- Holds the end of the cord that bends a prosthetic fingertip, and sets the cord's length.
- Datum: the fingertip's joint axis, x toward the tip.
- It slides along x in a plastic slot 3.2 mm wide, closed by a wall at x = 24.5.
- An M1.6 × 8 screw comes through that wall; its point lies at x = 19. The anchor needs 1.5 mm of travel each way.
- The cord is a braided loop 0.6 mm thick, spliced through the anchor near x = 13.6. Its two legs run back toward the joint inside the slot.
- Pull: up to about 122 N on the loop at stall, many times a day. Edges must not cut the cord.
- Four per hand, 1,000 a year.

Cord and screw pull in line, so the anchor is a short bar with an eye at one end and a thread at the other. Drawn square brass, 3 mm, already fits the 3.2 mm slot and can't turn with the screw.

At the eye's end, 3.2 mm is milled to a tongue 1.4 mm thick. That leaves 0.9 mm on each side for a 0.6 mm leg of cord. The 1.2 mm eye is countersunk from both sides, so the cord bends over no sharp edge there. But its legs also lie against the tongue's two end edges, at x = 12. They slant toward the joint axis, so with the anchor furthest in they cross the tongue's long edges on that side too. Left square, all these could cut the cord. So the two end edges and all four long ones, as the anchor fits either way up, have a radius of 0.3 mm. About 2.1 mm² of brass remains beside the eye, and 122 N gives 58 MPa.

The anchor ends at x = 23 in its middle position, 1.5 mm from the wall. The M1.6 thread is 6.2 mm deep. The screw holds 4 mm of it there, and still 2.5 mm with the anchor furthest in.

The model, in CadQuery:

```python
"""Tendon anchor. Slides in the fingertip's slot; the cord's loop runs through its eye.

x counts from the joint axis. y and z count from the anchor's own middle line, which lies 2 mm from that axis toward the fingertip's pad.
"""

import cadquery as cq

ANCHOR_W = 3
ANCHOR_X = (12, 23)
ANCHOR_TONGUE = 1.4
TONGUE_EDGE_R = 0.3
ANCHOR_SHOULDER = 15.2
ANCHOR_EYE = 13.6
EYE_D = 1.2
EYE_COUNTERSINK = 2
SCREW_D = 1.6
SCREW_DEPTH = 6.8
THREAD_DEPTH = 6.2
PITCH = {1.6: 0.35, 2: 0.4, 2.5: 0.45, 3: 0.5, 4: 0.7}

tongue = (
    cq.Workplane("XY", origin=(ANCHOR_X[0], 0, 0))
    .box(ANCHOR_SHOULDER - ANCHOR_X[0], ANCHOR_TONGUE, ANCHOR_W, centered=(False, True, True))
    .edges("|X or (|Z and <X)")
    .fillet(TONGUE_EDGE_R)  # the cord's legs lie against these
)
block = cq.Workplane("XY", origin=(ANCHOR_SHOULDER, 0, 0)).box(
    ANCHOR_X[1] - ANCHOR_SHOULDER, ANCHOR_W, ANCHOR_W, centered=(False, True, True)
)

# the threaded hole, with its core drilled deeper to a conical tip
core_r = (SCREW_D - PITCH[SCREW_D]) / 2
screw_hole = (
    cq.Workplane("XY", origin=(ANCHOR_X[1], 0, 0))
    .polyline(
        [
            (0, 0),
            (0, SCREW_D / 2),
            (-THREAD_DEPTH, SCREW_D / 2),
            (-THREAD_DEPTH, core_r),
            (-SCREW_DEPTH, core_r),
            (-SCREW_DEPTH - 0.6 * core_r, 0),
        ]
    )
    .close()
    .revolve(360, (0, 0, 0), (1, 0, 0))
)

# the eye is countersunk from both sides of the tongue
result = (
    tongue.union(block)
    .cut(screw_hole)
    .copyWorkplane(cq.Workplane("XZ", origin=(ANCHOR_EYE, -ANCHOR_TONGUE / 2, 0)))
    .cskHole(EYE_D, EYE_COUNTERSINK, 90)
    .copyWorkplane(cq.Workplane("ZX", origin=(ANCHOR_EYE, ANCHOR_TONGUE / 2, 0)))
    .cskHole(EYE_D, EYE_COUNTERSINK, 90)
)
```
